- Top of a see-through air box in which visitors watch the air's path; they look in from above too.
- Datum: x from the outside of the left wall, y from the middle, z = 0 on the tops of the walls.
- Left wall, acrylic: x 0 to 10, y −156 to 156.
- Two side walls, acrylic, 10 thick: x 10 to 126.6, centred on y ±151. Each has an M4 thread in its top at x 63.
- The right wall comes off for service. It seals through a sponge gasket on the plane x = 126.6, and its top is at z 10. Two M4 screws at y ±50, z 5 reach 7.8 mm past that plane and are undone repeatedly.
- Air pressure inside: 9 kPa at worst. No leaks.
- 4 a year.

Clear cast acrylic can be solvent-welded to the three fixed walls, which gives a tight seam without a gasket. The lid is routed to 126.6 × 312 mm from 10 mm sheet and polished.

The air lifts it with 0.1166 × 0.292 × 9,000 = 306 N. Taken as a strip that only the side walls hold, it sees 0.75 × 0.009 × 292² / 10² = 5.8 MPa, which acrylic bears for long. The welds, about 5,450 mm² in all, carry under 0.1 MPa.

Two 4.5 mm holes above the side walls take screws that draw the lid onto its wet seams.

The right wall's screws would soon wear out threads cut in plastic. The edge therefore has two 5 mm holes, 10 mm deep, for 8 mm brass inserts. In 10 mm sheet they leave 2.5 mm above and below.

CAD program (CadQuery, mm):

```python
"""Lid. Here z = 0 is the middle of its thickness, 5 mm above the tops of the walls."""

import cadquery as cq

CLEAR = {3: 3.4, 4: 4.5, 5: 5.5, 6: 6.6, 8: 9}
WALL = 10
BOX_X = 7
BOX_W = 312
LIP_FACE = 145
GASKET_T, SQUEEZE = 2, 0.6  # closed-cell sponge, which seals at 0.05 MPa: with the air's thrust, under 150 N on a screw
BOX_L = LIP_FACE - WALL - (GASKET_T - SQUEEZE) - BOX_X
WALL_Y = (BOX_W - WALL) / 2
LID_SCREWS = (-50, 50)
INSERT_D = 5
INSERT_HOLE = 10
TOP_SCREW_X = 63  # nylon screws draw the lid onto its cemented seams

LID_HOLES = [(TOP_SCREW_X, s * WALL_Y) for s in (-1, 1)]

lid = (
    cq.Workplane("XY")
    .box(BOX_L, BOX_W, WALL, centered=(False, True, True))
    .faces(">X")
    .workplane(origin=(0, 0, 0))
    .pushPoints([(y, 0) for y in LID_SCREWS])
    .hole(INSERT_D, INSERT_HOLE)
    .faces(">Z")
    .workplane(origin=(0, 0, 0))
    .pushPoints(LID_HOLES)
    .hole(CLEAR[4])
)

result = lid
```
